- Braces an upright motor plate on the deck of a track beam, so that it does not lean outboard.
- Datum: the corner between the motor plate's outboard face and the deck's upper face. The two stand at 90°; the deck is 8 mm thick.
- The belt pulls the drive with up to 32 kN, 51° below horizontal, 125 mm outboard of that face. Three of these braces share the moment.
- Above: the drive's round flange lies on the same face and comes down to 167 mm over the deck.
- Outboard: the sprocket's teeth start 106 mm from the face.
- Mud lies on the deck.
- 720 a year.

The pull's vertical part is 32 × sin 51° = 25 kN. At 125 mm it bends the motor plate with 3.1 kN m, about 1.05 kN m for each brace. A triangle of 10 mm S355, laser-cut, does this cheaply.

Its foot is 76 mm long, 30 mm short of the sprocket. Taken alone, without help from the motor plate, the foot bears 1,050,000 / (10 × 76² / 6) = 109 MPa. It rises 158 mm, as high as the drive's flange allows with 9 mm to spare, so the load enters the motor plate close to the drive.

Both tips are cut off at 10 mm, since a sharp point would burn away in the weld. A 30 mm tab under the foot drops through a slot in the deck, ends flush with its underside and sets the brace without measuring.

CAD program (build123d, mm):

```python
"""Deck gusset."""

from build123d import *

WALL = 8
GUSSET_TAB = (25, 55)
GUSSET_T, GUSSET_FOOT, GUSSET_TOE = 10, 76, 10
GUSSET_H = 158


def outline(corners, plane=Plane.XY):
    """A face through corners (u, v) or (u, v, radius)."""
    with BuildSketch(plane) as face:
        with BuildLine():
            Polyline(*[c[:2] for c in corners], close=True)
        make_face()
        for u, v, radius in (c for c in corners if len(c) > 2):
            fillet(face.vertices().sort_by_distance((u, v, 0))[0], radius)
    return face.sketch


def plate(face, thickness, holes=()):
    """A flat plate about its middle plane, with round holes (u, v, diameter)."""
    with BuildPart() as part:
        extrude(face, thickness / 2, both=True)
        for u, v, d in holes:
            with Locations((u, v)):
                Hole(d / 2)
    return part.part


def tab_below(u, v):
    """The corners of a tab that hangs through the deck from the height v."""
    return [(u[0], v), (u[0], v - WALL, 2), (u[1], v - WALL, 2), (u[1], v)]


height = GUSSET_H
tab = tab_below(GUSSET_TAB, 0)

result = plate(outline([(0, 0), *tab, (GUSSET_FOOT, 0), (GUSSET_FOOT, GUSSET_TOE), (GUSSET_TOE, height), (0, height)]), GUSSET_T)
```
